A serving robot holds its tray on two rigid arms with thin plastic covers. This part is the left arm's load-bearing core.

Datum: the arm's inner face at the elbow line, level with the tray's underside; x outward.

- Tray: three M5 screws from below, at x = -33, and 55, 115 and 175 mm ahead.
- Behind the elbow the arm turns 14° inward. On that line, 168 mm back and 180 up, a bar's end face lies 8 mm outside the inner face. It has four M6 threads on a 16 mm square leaning back 20°, and a 4 mm dowel 11 mm above their centre.
- Cover: M4 screws 160 and 50 mm ahead, 23 and 27 up; 70 and 122 mm back, 80 and 143 up.
- Room in the cover: x from 2 to 24; from 4 mm below the datum to 25 above it at 195 ahead, 38 at 180, 50 at the elbow; behind it, from 0 to 65 up at 25 back, from 65 to 183 at 100, from 92 to 222 at 130 and from 160 to 229 at 205.
- Load: half of 50 N of dishes and of the tray's own 28 N, 190 mm ahead, and of 100 N by hand, 360 ahead or sideways.
- 150 a year.

Everything the core touches lies on three flat faces: the tray, the forearm's side and the bar's end. One 4 mm steel blank, laser-cut and bent twice, gives all three without a weld.

A flange 160 mm long turns in under the tray and takes its three screws. Its lower edges lie bare there, where hands reach, and square as the laser leaves them they could cut; so they have a 0.3 mm chamfer all round. The web stands 8 mm outside the arm's inner face, turns 14° at the elbow on a 4 mm inside radius, and climbs to the bar.

The web is narrowest just behind the elbow, at about 36 mm. Tray, dishes and hand bend it there with some 28 N m; over 4 x 36²/6 = 864 mm³ that is about 32 MPa. A sideways push is harder on a flat plate. Tray and bar hold its ends, about 250 mm apart, so it bends with 50 N x 125 mm; on 96 mm³ that is about 65 MPa.

At the bar, four M6 screws at 7 kN hold 4 x 7,000 x 0.15 x 0.0113 = 47 N m by friction, against 40. A hand on the tray's corner loads one arm almost alone, with about 66 N m; the joint may then slip until the screws bear on their holes, which is to be tested. The dowel fixes the core's place. The screws' 0.3 mm of play still lets it turn by about 0.8°, so the arm is levelled before they are tightened.

The part in CadQuery (millimetres):

```python
"""Left arm core.

The origin lies on the floor between the robot's drive wheels; the robot faces -y, and x points out to its left.
The brief's datum is at (241, -125, 825).
"""

import math
import cadquery as cq

SIDES = (1, -1)


def sin(angle):
    return math.sin(math.radians(angle))


def cos(angle):
    return math.cos(math.radians(angle))


def tan(angle):
    return math.tan(math.radians(angle))


SHOULDER_Y, SHOULDER_Z = 38, 1005
LEAN = 20
ARM_X = 241
ELBOW_Y = -125
ARM_BEND = 14
UPPER = cq.Plane(origin=(ARM_X, ELBOW_Y, 0), xDir=(-sin(ARM_BEND), cos(ARM_BEND), 0), normal=(cos(ARM_BEND), sin(ARM_BEND), 0))
CORE_AT, CORE_T, CORE_R, FLANGE_X, FLANGE_Y, FLANGE_R = 8, 4, 4, 196, (-320, -160), 6  # steel core
EDGE_BREAK = 0.3  # chamfer under the flange, where hands reach
SEAT_S = (SHOULDER_Y - ELBOW_Y - CORE_AT * sin(ARM_BEND)) / cos(ARM_BEND)
COVER_SCREWS = {"fore": [(-285, 848), (-175, 852)], "upper": [(70, 905), (122, 968)]}
TRAY_Y = -315
TRAY_Z = 825
TRAY_SCREWS = [(s * 208, y) for s in SIDES for y in (15, 75, 135)]
CLEAR = {2: 2.4, 3: 3.4, 4: 4.5, 5: 5.5, 6: 6.6, 8: 9}


def angle_section(plane, foot, t):
    """A strip bent square, with its outer corner at the origin and an inside radius of its thickness."""
    r = 2 * t
    return (
        cq.Workplane(plane)
        .moveTo(r, 0)
        .lineTo(foot, 0)
        .lineTo(foot, t)
        .lineTo(r, t)
        .threePointArc((r - t * cos(45), r - t * sin(45)), (t, r))
        .lineTo(0, r)
        .threePointArc((r - r * cos(45), r - r * sin(45)), (r, 0))
        .close()
    )


def make_left_arm_core():
    x, low, high, run = ARM_X + CORE_AT, TRAY_Z + CORE_R, 873, (CORE_AT - CORE_R) * tan(ARM_BEND / 2)

    foot = cq.Plane(origin=(x + CORE_T, FLANGE_Y[0], TRAY_Z - CORE_T), xDir=(-1, 0, 0), normal=(0, 1, 0))
    flange = (
        angle_section(foot, x + CORE_T - FLANGE_X, CORE_T)
        .extrude(FLANGE_Y[1] - FLANGE_Y[0])
        .edges("|Z and <X")
        .fillet(FLANGE_R)
        .edges("<Z")
        .edges("not >X")
        .chamfer(EDGE_BREAK)  # all lower edges but the bend line
    )
    tray_holes = (
        cq.Workplane("XY", origin=(0, TRAY_Y, TRAY_Z))
        .pushPoints([at for at in TRAY_SCREWS if at[0] > 0])
        .circle(CLEAR[5] / 2)
        .extrude(2 * CORE_T, both=True)
    )
    flange = flange.cut(tray_holes)

    fore = (
        cq.Workplane("YZ", origin=(x, 0, 0))
        .polyline([
            (FLANGE_Y[0], low),
            (ELBOW_Y + run, low),
            (ELBOW_Y + run, high),
            (ELBOW_Y - 15, high),
            (FLANGE_Y[0] + 15, low + 31),
            (FLANGE_Y[0], low + 13),
        ])
        .close()
        .extrude(CORE_T)
        .pushPoints(COVER_SCREWS["fore"])
        .circle(CLEAR[4] / 2)
        .cutThruAll()
    )

    bend = (
        cq.Workplane("XZ", origin=(0, ELBOW_Y + run, 0))
        .moveTo(x + CORE_T / 2, (low + high) / 2)
        .rect(CORE_T, high - low)
        .revolve(ARM_BEND, (x - CORE_R, 0, 0), (x - CORE_R, 1, 0))
    )

    web = (
        cq.Sketch()
        .polygon([
            (-run, low),
            (22, low),
            (SEAT_S + 39, SHOULDER_Z - 10),
            (SEAT_S + 39, SHOULDER_Z + 30),
            (SEAT_S - 40, SHOULDER_Z + 30),
            (17, high),
            (-run, high),
            (-run, low),
        ])
        .vertices("not <X")
        .fillet(12)
    )
    upper = (
        cq.Workplane(UPPER)
        .workplane(offset=CORE_AT)
        .placeSketch(web)
        .extrude(CORE_T)
        .pushPoints(COVER_SCREWS["upper"])
        .circle(CLEAR[4] / 2)
        .cutThruAll()
        .transformed(rotate=(0, 0, -LEAN), offset=(SEAT_S + 2, SHOULDER_Z, 0))
        .rarray(16, 16, 2, 2)
        .circle(CLEAR[6] / 2)
        .cutThruAll()
        .pushPoints([(0, 11)])
        .circle(4 / 2)
        .cutThruAll()
    )

    return fore.union(bend).union(upper).union(flange)


result = make_left_arm_core()
```
